A robot's hand grips with a thumb against two fixed fingers, one above the other. Design the lower finger, which also carries the thumb's servo.

Datum: the thumb's pivot, which is the servo's output; (outwards, ahead) in mm. Servo case 20 × 8.4, nose ahead, nose end at 4.2. Its ears rest on the finger, with M1.6 screws at 6.4 and −18. A lead 3.3 wide leaves at the nose. Two upright walls, 2 thick, enter at (7.05, −22.3) with an 8 mm tab and at (−5.6, −23.3) with a 6 mm tab, both along the hand. M2 posts to the upper finger: (0.7, −25) and (11.4, −9.3).

The thumb presses outwards on a toy's handle, 5 to 12 thick, about 21 ahead, with up to 3.8 N. Indoor use, 400 a year.

A round handle pressed against a straight edge would roll out, so the finger has a V of 110° at (7, 21), about 3 mm deep, that centres any handle of 5 to 12 mm. Its bottom is rounded by 1.5 mm, because a sharp notch starts cracks in acrylic.

The piece is laser-cut from 2 mm cast acrylic. Where the finger leaves the broad part round the servo, it is 7.6 mm wide. If it took the whole 3.8 N alone, 10.8 mm further out, the stress would be 3.8 × 10.8 / (2 × 7.6² / 6) = 2 MPa. The width is there for falls.

The servo's window is 20.4 × 8.8 mm, with a notch at the nose for the lead. Behind it lie both wall slots and one post hole; the other post hole is in a bulge beside it. The tip is drawn out to a curved point.

The part in build123d (millimetres):

```python
"""Lower finger: x runs outwards, y ahead. The thumb's pivot, the brief's datum, is at GRIP, (-7, 42.3), not at the origin."""

import math
from build123d import *

T = 2  # cast acrylic sheet, within 0.16
PLAY = 0.25  # across a sheet in its slot
TAB_PLAY = 0.15
LINK_PLAY = 0.05  # here it only enters HORN_Z
M2 = 2
M2_CLEAR = 2.2
M16 = 1.6
SCREW_PLAY = M2_CLEAR - M2
NARROW = 18
SHORT_POST = 8
WRIST_POST = 10
SUB_MICRO = dict(length=20, width=8.4, nose=4.2, down=15.5, ear=2.2, collar=8, screw=M16, lead=8)  # lead: where it leaves the nose, above the case's bottom
HORN_Z = (NARROW + T) / 2 + LINK_PLAY  # from the underside of a servo's ears to the plate that its horn drives
WINDOW_PLAY, LEAD_NOTCH = 0.4, (1.3, 3.8)  # the notch, from the nose and across, passes the lead
CHEEK_X = NARROW / 2 + T  # outer face of the upper arm, from its middle
FOREARM_X = CHEEK_X + HORN_Z  # inner face of the forearm link
PAD_X = FOREARM_X - WRIST_POST  # outer face of the forearm's printed guard, under the studs that hold the hand
WRIST_X, PALM_X = PAD_X - T - SHORT_POST - T / 2, -12.6
WRIST_TAB = (20, 8)
PALM_TAB = (19, 6)
GRIP = (-7, 42.3)
HAND_POSTS = [(-6.3, 17.3), (4.4, 33)]
SEAT, SEAT_DEPTH, SEAT_ANGLE = (0, GRIP[1] + 21), 3, 110  # a V in both fingers, for handles of 5 to 12
SEAT_LIPS = [(SEAT[0] - SEAT_DEPTH, SEAT[1] + way * SEAT_DEPTH * math.tan(math.radians(SEAT_ANGLE / 2)), 1) for way in (1, -1)]
FINGER = [(-15.2, 13.8, 2), (3.2, 13.8, 1), (3.2, 27.5, 1), (7.6, 30, 2), (7.6, 37, 2), (2.6, 48, 3), (2.6, 57.5, 3), (5.6, 64.5, 6), (-3, 77, 6), (-9.5, 82.5, 1), (-11.5, 80, 1), (-6.5, 73.5, 4),
          SEAT_LIPS[0], (*SEAT, 1.5), SEAT_LIPS[1], (-5, 52.5, 6), (-13, 52.5, 2), (-15.2, 46, 2)]


def outline(points):
    """A face through (x, y) or (x, y, corner radius) points."""
    if sum(a[0] * b[1] - b[0] * a[1] for a, b in zip(points, [*points[1:], points[0]])) < 0:
        points = points[::-1]
    face = Face(Wire.make_polygon([p[:2] for p in points]))
    for x, y, radius in (p for p in points if len(p) > 2 and p[2]):
        face = face.fillet_2d(radius, [face.vertices().sort_by_distance((x, y, 0))[0]])
    return face


def holes(diameter, *spots):
    with Locations(*spots):
        Circle(diameter / 2, mode=Mode.SUBTRACT)


def slot(at, length, angle=0):
    with Locations(at):
        Rectangle(length + TAB_PLAY, T + PLAY, rotation=angle, mode=Mode.SUBTRACT)


def ear_holes(servo):
    return servo["nose"] + servo["ear"], servo["nose"] - servo["length"] - servo["ear"]


def servo_window(servo, at, nose):
    """Window, lead notch and ear holes for a servo whose nose points at that angle. The notch opens into the nose's ear hole."""
    with Locations(Location(at, nose)):
        with Locations((servo["nose"] - servo["length"] / 2, 0)):
            Rectangle(servo["length"] + WINDOW_PLAY, servo["width"] + WINDOW_PLAY, mode=Mode.SUBTRACT)
        with Locations((servo["nose"], 0)):
            RectangleRounded(2 * LEAD_NOTCH[0], LEAD_NOTCH[1], 0.3, mode=Mode.SUBTRACT)
            SlotCenterToCenter(2 * servo["ear"], servo["screw"] + SCREW_PLAY, mode=Mode.SUBTRACT)
        holes(servo["screw"] + SCREW_PLAY, (ear_holes(servo)[1], 0))


def finger_blank():
    add(outline(FINGER))
    for x, (middle, length) in ((WRIST_X, WRIST_TAB), (PALM_X, PALM_TAB)):
        slot((x, middle), length, 90)
    holes(M2_CLEAR, *HAND_POSTS)


with BuildPart() as plate:
    with BuildSketch():
        finger_blank()
        servo_window(SUB_MICRO, GRIP, 90)
    extrude(amount=T)

result = plate.part
```
